A robot's forearm hangs from its elbow servo in a fork, and this is one side of that fork. The same piece should serve on the driven side and on the idler side, so sixteen are used a year. With the elbow axis as datum, y to the rear and z up, it meets a 28 mm disc with eight M2.5 threads on a 22 mm circle and a 10 mm pilot that stands 2 mm proud. At the other end it holds a 5 mm cross plate, which spans y 11 to 45 and z -40 to -35 and has M2.5 threads in its end, level with the disc's face, at y 20 and 36, z -37.5. The servo stalls at 5.5 N m, all of it through the driven side. The forearm swings 140° forward, past the side bars of the upper arm, which stand at y 13 to 45 from z 14.5 up and reach 1.5 mm beyond the disc's face.

Disc and cross plate end in the same plane, so a flat plate will do: 3 mm 7075-T6, milled. At 3 mm it is also thicker than the 2 mm pilot, which stays inside it.

The cross plate lies behind and below the axis, so the cheek runs down at 45°. Its upper end is a half ring, seated on the pilot and held by five of the eight threads. At stall each of these screws passes 5.5 / (5 x 0.011) = 100 N. Two more screws go into the cross plate. The nearest corner of the upper arm's bars is 19.5 mm from the axis and the half ring reaches 15.2 mm, so it turns past them with 4 mm to spare; the rest of the cheek stays below and in front of them.

A window splits the cheek into two legs, about 8 and 6.5 mm wide, with their centres some 27 mm apart. The stall torque pulls one and presses the other with about 200 N, or some 10 MPa in the narrower. The shape is flat and has no handed features, so one drawing serves both sides and both arms.

CAD program (build123d, mm):

```python
"""Elbow cheek. The origin is on the elbow axis; x is the robot's y."""

import math
from collections import namedtuple
from build123d import *

ELBOW_Y, ELBOW_Z = -45, 534
Servo = namedtuple("Servo", "half short long flange cover face cover_half hole_x rows end screw horn circle pilot")
ARM = Servo(20.1, 13, 48.1, 17, 20.5, 23, 14, 17.3, (-4, 18, 40), (11, 45), 2.5, 28, 22, 10)
PLATE = 3
THICK = 5
CLEAR = {2: 2.2, 2.5: 2.7, 3: 3.4}
SCREW = 2.5
CORNER_R = 2.5
RING_R, RING_LAP = 15, 3.5
BRIDGE_Y, BRIDGE_W, BRIDGE_Z = -17, 34, 494
BRIDGE_SCREWS = (-8, 8)


def polar(r, angle, centre=(0, 0)):
    return centre[0] + r * math.cos(math.radians(angle)), centre[1] + r * math.sin(math.radians(angle))


def sides(points):
    return list(zip(points, points[1:] + points[:1]))


def heading(a, b):
    return math.degrees(math.atan2(b[1] - a[1], b[0] - a[0]))


def area(points):
    return sum(a[0] * b[1] - b[0] * a[1] for a, b in sides(points)) / 2


def belt(*circles):
    """The face inside a belt that runs anticlockwise round circles (x, y, r); a negative r is a hollow corner."""
    runs = sides(list(circles))
    normals = [heading(a, b) - math.degrees(math.acos((a[2] - b[2]) / math.dist(a[:2], b[:2]))) for a, b in runs]
    edges = []
    for (a, b), before, after in zip(runs, normals[-1:] + normals, normals):
        turn = (after - before) % 360 if a[2] > 0 else -((before - after) % 360)
        if a[2]:
            edges.append(Edge.make_three_point_arc(*(polar(a[2], before + turn * k / 2, a) for k in range(3))))
        edges.append(Edge.make_line(polar(a[2], after, a), polar(b[2], after, b)))
    return Face(Wire(edges))


def profile(corners, r=0):
    """A polygon with rounded corners: (x, y) takes the radius r, (x, y, radius) its own."""
    corners = list(corners) if area(list(corners)) > 0 else list(corners)[::-1]
    circles = []
    for a, b, c in zip(corners[-1:] + corners, corners, corners[1:] + corners[:1]):
        turn = (heading(b, c) - heading(a, b) + 180) % 360 - 180
        radius = math.copysign(b[2] if len(b) > 2 else r, turn)
        circles.append((*polar(radius / math.cos(math.radians(turn / 2)), heading(a, b) + turn / 2 + 90, b), radius))
    return belt(*circles)


def horn_spots(servo, toward=None, count=8):
    """The holes of a horn: all round, or the five of a half ring that faces one way."""
    angles = [360 / count * k + 45 for k in range(count)] if toward is None else [toward + 45 * k for k in range(-2, 3)]
    return [polar(servo.circle / 2, angle) for angle in angles]


def ring_ends(toward, half=RING_R):
    """The two tips of a half ring, which lap past the axis."""
    return [(*polar(half, toward + side * 90, polar(-RING_LAP, toward)), CORNER_R) for side in (-1, 1)]


def ring_notch(servo, toward):
    """The open seat of a half ring on the horn's pilot, with its lead-in."""
    r = servo.pilot / 2
    return belt((0, 0, r), (*polar(-2 * r, toward), r + 1))


def drill(spots, d):
    with Locations(*spots):
        Hole(d / 2)


def screw_holes(spots, screw=SCREW):
    drill(spots, CLEAR[screw])


def cut_out(faces, thickness):
    extrude(Sketch(faces), amount=thickness, mode=Mode.SUBTRACT)


def elbow_cheek_spots():
    return [(BRIDGE_Y + y - ELBOW_Y, BRIDGE_Z + THICK / 2 - ELBOW_Z) for y in BRIDGE_SCREWS]


front, back, low = BRIDGE_Y - BRIDGE_W / 2 - ELBOW_Y, BRIDGE_Y + BRIDGE_W / 2 - ELBOW_Y, BRIDGE_Z - ELBOW_Z
with BuildPart() as part:
    extrude(profile([(front, low, 3), (back + 2, low, 3), (back + 2, -21, 8)] + ring_ends(-45)[::-1]), amount=PLATE)
    cut_out([ring_notch(ARM, -45), profile([(15, -32), (39, -32), (39, -23), (19, -5), (5, -19)], CORNER_R)], PLATE)
    screw_holes(horn_spots(ARM, -45) + elbow_cheek_spots())

result = part.part
```
